Behind a floor scrubber, a squeegee shifts sideways on a pair of equal arms, so that it follows the robot through turns. Each arm joins two vertical pivots 120 mm apart and swings 20° either way; at each end of the swing, the straight inner flank of one of the two arms meets a rubber buffer. At each pivot stands a fixed sleeve, 20 mm in diameter, between clamping faces 20 mm apart. Two flanged plain bushes run on it; they are 23 mm outside, 5.5 mm long in the seat, with 1.5 mm flanges. When one tip of the squeegee snags, one arm takes up to 1,000 N along its length; lifted, it also carries half of about 4 kg. Dirty water and detergent reach it constantly. Production is 4,000 arms a year.

Free turning without tilt matters more here than strength. The clamping faces are 20 mm apart and two flanges take 3 mm, so a thickness of 16.6 mm leaves 0.4 mm of end play. It also sets the two bushes at each pivot well apart, which resists tilting.

The arm is a plain bar with round ends, 34 mm wide, leaving 5.5 mm of metal round each 23 mm seat. Its flanks are straight where the buffers touch. At a seat, 1,000 N over 11 × 16.6 = 183 mm² is only 5.5 MPa.

It is milled from 6061-T6 flat bar. Both seats are reamed in the same set-up, which keeps them parallel and 120 mm apart; otherwise two arms working side by side would bind. The metal stays bare, so how it stands the detergent is to be tested.

CAD program (CadQuery, mm):

```python
"""Swing arm."""

import cadquery as cq

SWING_L = 120
SWING_W = 34
SWING_T = 16.6
ARM_BUSH_D = 23

result = (
    cq.Workplane("XY")
    .center(SWING_L / 2, 0)
    .slot2D(SWING_L + SWING_W, SWING_W)
    .pushPoints([(-SWING_L / 2, 0), (SWING_L / 2, 0)])
    .circle(ARM_BUSH_D / 2)
    .extrude(SWING_T)
)
```
